We need the first cells of an electron accelerating guide, where the beam still travels at 0.6 of the speed of light. The wave is 2856 MHz and must advance 120° in each cell.

All positions are from the cell's joint face on the side toward the target. There the neighbour offers a socket of 92.08 diameter, 2 deep. At the other end a disc or spigot of 92 diameter must be centred, also 2 deep. Neighbours are coupled through a 22 mm hole in a 6 mm wall. Two 8 mm cooling pipes run along the stack, their centres 54 either side of the axis, and everything passes through coils with a 128 bore. The joints must hold ultra-high vacuum. After joining, each cell still has to be trimmed in frequency. Volume is 450 a year.

Wavelength sets the length: 105 mm x 0.6 / 3 = 21 mm per cell. Copper carries the wall currents with little loss and brazes in a vacuum furnace without flux.

The cell is a cup, turned from bar. Its 6 mm floor holds the 22 mm iris and projects 2 mm as a spigot of 92. The open end has the matching socket, so the stack centres itself for brazing. The outside is 100, which puts the 8 mm pipes right against the wall.

A closed cavity would resonate at 2856 MHz with a bore of 80.4. The iris raises the frequency, so 2856 MHz asks for a bore of 83.03. An error of 0.01 there shifts it by 0.34 MHz, more than turning and brazing can be trusted to hold. Two blind holes of 6 mm, a quarter turn from the pipes, therefore leave 2 mm of wall that can be dimpled after brazing.

A dimple pushed inward only raises the frequency. A bore of 83.03 would leave no room for that: a cell that came out 0.01 small would be 0.34 MHz too high and could not be brought back. The bore is therefore 83.045 ± 0.005, which a diamond tool holds in copper, so that the cell starts 0.34 to 0.7 MHz below 2856 MHz. Brazing may then raise it by 0.34 MHz, and it is still not too high to trim.

The part in FreeCAD (millimetres):

```python
"""Short buncher."""

import FreeCAD as App
import Part
from FreeCAD import Vector

UP = Vector(0, 0, 1)
GUIDE_D = 100
CAVITY_D = 81.87
IRIS_D = 22
DISC_T = 6
CELL_L = 35
CELLS = 62
SPIGOT = (92, 2)
BUNCHER = {"Long buncher": (28, 4, 82.3), "Short buncher": (21, 3, 83.045)}  # length, count and bore of the cells in which the wave runs at 0.8 and 0.6 of the speed of light
# The short buncher's bore is held to 0.005 either way. It is 0.015 over the size for 2856 MHz, since a dimple only raises the frequency.
TUNER = (6, 7, 2)  # a cell's tuning holes: diameter, distance from its open end, and the wall that is dimpled


def lathe(*points):
    """Revolves an outline of (radius, z) about the z axis."""
    outline = Part.makePolygon([Vector(r, 0, z) for r, z in points + points[:1]])
    return Part.Face(outline).revolve(Vector(0, 0, 0), UP, 360)


CELL_KINDS = {"Guide cell": (CELL_L, CELLS, CAVITY_D), **BUNCHER}
kind = "Short buncher"

(long, _, cavity), (spigot, deep), (tuner, back, wall) = CELL_KINDS[kind], SPIGOT, TUNER
socket_r, floor = spigot / 2 + 0.04, DISC_T - deep
part = lathe((IRIS_D / 2, -deep), (spigot / 2, -deep), (spigot / 2, 0), (GUIDE_D / 2, 0), (GUIDE_D / 2, long), (socket_r, long), (socket_r, long - deep), (cavity / 2, long - deep), (cavity / 2, floor), (IRIS_D / 2, floor))
for s in (1, -1):
    part = part.cut(Part.makeCylinder(tuner / 2, GUIDE_D / 2, Vector(0, s * (cavity / 2 + wall), long - back), Vector(0, s, 0)))

result = part
Part.show(result)
```
